The user can touch this motor's spindle, so its armature shaft needs a second insulation besides that of the slots. It also carries the motor's torque, 0.4 N m, from the lamination stack to the shaft, at 25,000 rpm and with hot windings.

Along x from the mounting collar's face: the fan's back is at 46.5. The shaft is 12 mm and knurled, and thins to 10 mm at x 133. The stack lies at 62 to 129, with a 14.4 mm bore and four round notches of 0.5 mm radius. Winding heads at 55 to 62 and 129 to 136 leave a 16.2 mm hole. A commutator with a 13 mm bore and 4 mm of bakelite under its bars is glued on at 136 to 152. The rear bearing starts at 160.

Bare live parts must keep 8 mm from the spindle's metal, enamelled wire 6 mm, unless a 2 mm wall of insulation lies between. 20,000 armatures a year.

Any joint in the insulation would be a path for current, so this is one unbroken sleeve from the fan to just before the rear bearing. It is injected between the finished shaft and the stack, lying together in the mould. That fills the knurl and the four notches, and locks both against turning without extra pieces.

BMC is a thermoset: it does not soften when the windings run hot, and the stack stays centred.

Under the winding heads the sleeve is 16 mm across, which gives 2 mm of wall on the 12 mm shaft. Under the stack 1.2 mm remains; the stack is not live, as the slots' insulation parts it from the wire. Under the commutator it is 12.9 mm, leaving 0.05 mm a side for glue. That is only 1.45 mm of wall on the 10 mm shaft, but the 4 mm of bakelite under the bare bars brings it to 5.45 mm. It runs on to x 159.5, so the commutator's end keeps its 8 mm from the bearing. At the front, 8.5 mm of bare sleeve separates the winding from the fan.

The part in OpenSCAD (millimetres):

```openscad
// Shaft insulation. One unbroken sleeve from the fan to the rear bearing, under stack, winding and commutator.

$fn = 96;

GLUE_GAP = 0.1;
CREEPAGE = 8;
BARRIER = 2;
STACK_X = 62;
STACK_L = 67;
HEAD_L = 7;
STACK_END = STACK_X + STACK_L;
SHAFT_D = 12;
SHAFT_STEP = 133;
SHAFT_NECK = 10;
STACK_BORE = 14.4;
FAN_PLATE = 46.5;
COMM_X = STACK_END + HEAD_L;
COMM_L = 16;
COMM_BORE = 13;
REAR_X = COMM_X + COMM_L + CREEPAGE;
eps = 0.01;

// The solid of revolution about X with this outline of (x, radius).
module turned(points) {
    rotate([0, 90, 0])
        rotate_extrude()
            polygon([for (p = points) [p[1], p[0]]]);
}

module ring(x, length, d) {
    translate([x, 0, 0])
        rotate([0, 90, 0])
            cylinder(h = length, d = d);
}

// The length of the shaft that runs through the sleeve.
module armature_shaft() {
    turned([
        [FAN_PLATE - 1, 0],
        [FAN_PLATE - 1, SHAFT_D / 2],
        [SHAFT_STEP - 1, SHAFT_D / 2],
        [SHAFT_STEP, SHAFT_NECK / 2],
        [REAR_X, SHAFT_NECK / 2],
        [REAR_X, 0]
    ]);
}

// Four notches key the stack to the insulation that is moulded into it.
module stack_bore() {
    circle(d = STACK_BORE);
    for (a = [0 : 90 : 270])
        rotate(a)
            translate([STACK_BORE / 2, 0])
                circle(r = 0.5);
}

difference() {
    union() {
        for (span = [[FAN_PLATE, STACK_X], [STACK_END, COMM_X]])
            ring(span[0], span[1] - span[0], SHAFT_D + 2 * BARRIER);
        translate([STACK_X - eps, 0, 0])
            rotate([90, 0, 90])
                linear_extrude(height = STACK_L + 2 * eps)
                    stack_bore();
        ring(COMM_X - eps, REAR_X - 0.5 - COMM_X + eps, COMM_BORE - GLUE_GAP);
    }
    armature_shaft();
}
```
